We need a spacer that holds two steel decks of a serving robot's base exactly 94 mm apart.

The lower deck is 5 mm thick. At the top, a 3 mm deck and a 5 mm foot plate lie on each other. All are S235 with 9 mm clearance holes on the spacer's axis. M8 screws come in from both ends, reaching 11 mm into the spacer below and 12 mm above; each is tightened to about 16 kN.

When somebody pulls at the robot's top, the worst-placed spacer is pulled with 400 N. A moving suspension arm passes nearby, so stay within 15 mm of the axis. The space is indoors but may get damp from mopping. Six go into each robot, 24,000 a year.

The 400 N pull is small; the screws' clamping force decides the diameter. A 16 mm bar with 0.5 mm chamfers bears on a ring from 9 to 15 mm, or 113 mm². At 16 kN that is 141 MPa, safe on S235. A 12 mm bar would leave 31 mm² and press with about 510 MPa, which would crush the plates.

At 24,000 a year I want a part that comes off a bar lathe quickly, so it is plain bright bar in free-cutting steel: faced to 94 mm, chamfered, drilled and tapped at each end, then zinc-plated against damp.

The M8 threads are 18 mm deep in 23 mm holes, so neither screw bottoms. Both ends are alike, and the post can't be fitted upside down.

The model, in CadQuery:

```python
"""Post."""

import cadquery as cq

CHASSIS_Z = 87
CHASSIS_T = 5
PLATE_Z = 186
CHASSIS_TOP = CHASSIS_Z + CHASSIS_T
POST_D, POST_L, POST_THREAD, POST_HOLE, POST_CHAMFER = 16, PLATE_Z - CHASSIS_TOP, (8, 18), (6.8, 23), 0.5


def tapped(body, end, thread, hole):
    """Blind tapped hole: diameter and depth of the thread, and of the drilled hole under it."""
    return body.faces(end).workplane().cboreHole(hole[0], *thread, depth=hole[1])


post = cq.Workplane("XY").circle(POST_D / 2).extrude(POST_L).edges("%CIRCLE").chamfer(POST_CHAMFER)
for end in ("<Z", ">Z"):
    post = tapped(post, end, POST_THREAD, POST_HOLE)

result = post
```
